Two flat belts on a machine's moving beam are each tightened by an M8 threaded rod that draws a pulley along a rail, and the rod's nut needs something fixed to pull against. The rail's face is 40 mm high with a T-slot 10 mm wide along its middle; the rod runs parallel to the face, 8 mm off it and level with the slot, and its nut bears through a washer 16 mm across. Two belt strands of 250 N each make a pull of up to 500 N, the beam shakes along the rod in wood dust, and 300 of these abutments are needed a year.

A plain block does this: 10 mm along the rod, 16 mm out from the rail and 40 mm high, sawn from S235 flat bar, drilled once and welded to the rail's face.

The height matters because the block stands across the T-slot. At 40 mm it rests on both lands, 15 mm on each, and can be welded to both. The 16 mm depth puts the whole washer on steel, with the hole in the middle of it. The washer reaches down to the rail's face and 8 mm to either side of the slot's middle, so on the nut's side the weld must keep to the outer 10 mm of each land: a 3 mm fillet run up to the slot would tilt the washer.

The pull acts 8 mm from the rail, so bending at the foot, over the 20 mm that are welded on the nut's side, is 500 x 8 / (20 x 10² / 6) = 12 N/mm². The 8.5 mm hole lets the rod slide through freely while the nut draws it.

CAD program (CadQuery, mm):

```python
"""Tension lug."""

import cadquery as cq

result = (
    cq.Workplane("XY")
    .box(10, 16, 40)
    .translate((0, 8, 0))
    .cut(cq.Workplane("YZ", origin=(-5, 8, 0)).circle(8.5 / 2).extrude(10))
)
```
